Cover the electronics of a spraying quadcopter against sun and pesticide mist, with a light part that comes off for service; 200 a year. Heights are from the base plate's top, and plan positions from its centre: the rim presses on a foam strip, 2.9 mm high when squeezed, along a line through (56, 131), (86, 123) and (142, 67), mirrored to all quarters, and M3 threads face outward at x = ±48, y = ±128.5, 7.5 mm up. Four 35 mm arm tubes leave on the 45 degree diagonals with their axes 22 mm up, each through a foam wedge 52 mm wide and 44 mm high that rests on a clamp face at a radius of 141 mm and must be squeezed to about 5 mm at its foot. Wiring inside reaches 58 mm up, and two aerials with 6.35 mm threads pass through the sides at y = −20, 54 mm up.

Long days in the sun decide the material: ASA keeps its colour and toughness outdoors. A shallow open shell at 200 a year suits vacuum forming over a single raised tool, which asks for draft and rounded edges. The walls lean in by 3 degrees, and the upper edges have radii of about 3.5 mm.

The wall is 1.8 mm. Behind it at the rim the arm wedges are left 5 mm, as they need. The notches for the arms are 44 mm wide, so the shell overlaps each wedge by 4 mm a side, and end 41.5 mm up, 2 mm above the tube. They are open at the bottom, so the cover lifts straight off over the arms.

The roof's middle panel stands 70 mm up outside, clear of the wiring. Two raised ribs that meet at the nose stiffen it. Notches are routed after forming; the 3.4 mm screw holes and 6.5 mm aerial holes are drilled in a jig.

CAD program (CadQuery, mm):

```python
"""Canopy. z = 0 is the ground under the quadcopter; the base plate's top lies at DECK_Z, 338 mm up. The nose points to +y."""

import math
import cadquery as cq

ARM_ANGLES = (45, 135, 225, 315)
ARM_Z = 360
CLEAR = {3: 3.4, 4: 4.5}
CLAMP_RS = (94, 137)
CLAMP_H = 22
DECK_Z = ARM_Z - CLAMP_H
RIM = [(56, 131), (86, 123), (142, 67)]  # one quarter
RIM_R = 9
RIM_SEAL_T = 2.9
RIM_Z = DECK_Z + RIM_SEAL_T
CANOPY_WALL, CANOPY_DRAFT, CANOPY_EDGE = 1.8, 3, 3.5
ROOF = [(90, 408), (98, 403), (150, 402)]  # x, z: middle panel, step, shoulder
CREST = [(0, 86), (44, 14), (44, -96), (88, -88), (88, 48), (104, 54), (104, 82), (72, 114), (0, 122)]  # two ribs that meet at the nose
CREST_SLOPE, CREST_EDGE, CREST_FOOT_Z, CREST_TAIL, CREST_NOSE = 22, 3, 401, (-96, 409.5), (14, 413.5)  # y, z: the ribs rise to the level nose
NOTCH_W, NOTCH_Z = 44, 379.5
BRACKET = (16, 10, 15)
CANOPY_SCREW_X, CANOPY_SCREW_Z = 48, DECK_Z + BRACKET[2] / 2
AERIAL_Y, AERIAL_Z, AERIAL_HOLE = -20, 392, 6.5  # SMA bulkhead, 1/4-36


def both_halves(half):
    return half + [(-x, y) for x, y in reversed(half) if x]


def four_quarters(quarter):
    return both_halves([(x, -y) for x, y in quarter] + quarter[::-1])


def grown(points, by):
    """The polygon's corners, anticlockwise, with every side moved out."""
    corners = [cq.Vector(p) for p in points]
    if sum(a.cross(b).z for a, b in zip(corners, corners[1:] + corners[:1])) < 0:
        corners.reverse()
    normals = [(b - a).normalized().cross(cq.Vector(0, 0, 1)) for a, b in zip(corners, corners[1:] + corners[:1])]
    return [p + (n + m) * (by / (1 + n.dot(m))) for p, n, m in zip(corners, normals, normals[-1:] + normals[:-1])]


def outline(points, radius, grow=0):
    """A polygon, grown all round, with rounded corners."""
    corners = grown(points, grow)
    return cq.Sketch().polygon(corners + corners[:1]).vertices().fillet(radius).reset()


def rod(d, at, along, length):
    return cq.Workplane(obj=cq.Solid.makeCylinder(d / 2, length, cq.Vector(*at), cq.Vector(*along)))


def skirt(reach, z):
    """How far out the canopy's drafted skirt stands at height z, where its rim stands at reach."""
    return reach - (z - RIM_Z) * math.tan(math.radians(CANOPY_DRAFT))


def crest_form(inset):
    """The two ribs, inset from their outer skin."""
    slope = math.radians(CREST_SLOPE)
    sections = []
    for z in (CREST_FOOT_Z - inset, CREST_NOSE[1] - inset):
        spread = (ROOF[0][1] - z) * math.tan(slope) - inset / math.cos(slope)
        corners = [cq.Vector(p.x, p.y, z) for p in grown(both_halves(CREST), spread)]
        sections.append(cq.Wire.makePolygon(corners, close=True))

    # everything above the line from tail to nose goes
    run, rise = CREST_NOSE[0] - CREST_TAIL[0], CREST_NOSE[1] - CREST_TAIL[1]
    back, front = CREST_TAIL[0] - run, CREST_NOSE[0] + run
    low, high = CREST_TAIL[1] - rise - inset, CREST_NOSE[1] + rise - inset
    above = cq.Workplane("YZ").polyline([(back, low), (front, high), (back, high)]).close().extrude(150, both=True)

    return (
        cq.Workplane(obj=cq.Solid.makeLoft(sections, True))
        .cut(above)
        .faces()
        .filter(lambda f: 0.1 < f.normalAt().z < 0.9)
        .edges()
        .filter(lambda e: e.BoundingBox().zmin > CREST_FOOT_Z)
        .fillet(CREST_EDGE - inset)
    )


def canopy_form(inset, below=0):
    """The canopy as a solid, inset from its outer skin, and carried on below its rim."""
    grow = below * math.tan(math.radians(CANOPY_DRAFT)) - inset
    roof = (
        cq.Workplane("XZ")
        .placeSketch(outline(both_halves([(ROOF[-1][0], RIM_Z - 60), *ROOF[::-1]]), 8, -inset))
        .extrude(150, both=True)
    )
    return (
        cq.Workplane("XY", origin=(0, 0, RIM_Z - below))
        .placeSketch(outline(four_quarters(RIM), RIM_R + grow, grow))
        .extrude(72 + below, taper=CANOPY_DRAFT)
        .intersect(roof)
        .faces()
        .filter(lambda f: 0.01 < f.normalAt().z < 0.1)
        .edges()
        .filter(lambda e: e.BoundingBox().zmin > NOTCH_Z)
        .fillet(CANOPY_EDGE - inset)
        .union(crest_form(inset))
    )


notches = (
    cq.Workplane("XY", origin=(0, 0, NOTCH_Z))
    .polarArray(CLAMP_RS[1] + 10, ARM_ANGLES[0], 360, 4)
    .rect(20, NOTCH_W)
    .extrude(-60)
)
canopy = canopy_form(0).cut(canopy_form(CANOPY_WALL, 1)).cut(notches)
for s in (-1, 1):
    canopy = canopy.cut(rod(AERIAL_HOLE, (s * skirt(RIM[2][0], AERIAL_Z - 30), AERIAL_Y, AERIAL_Z), (-s, 0, 0), 6))
    for x in (-CANOPY_SCREW_X, CANOPY_SCREW_X):
        canopy = canopy.cut(rod(CLEAR[3], (x, s * RIM[0][1], CANOPY_SCREW_Z), (0, -s, 0), 5))

result = canopy
```
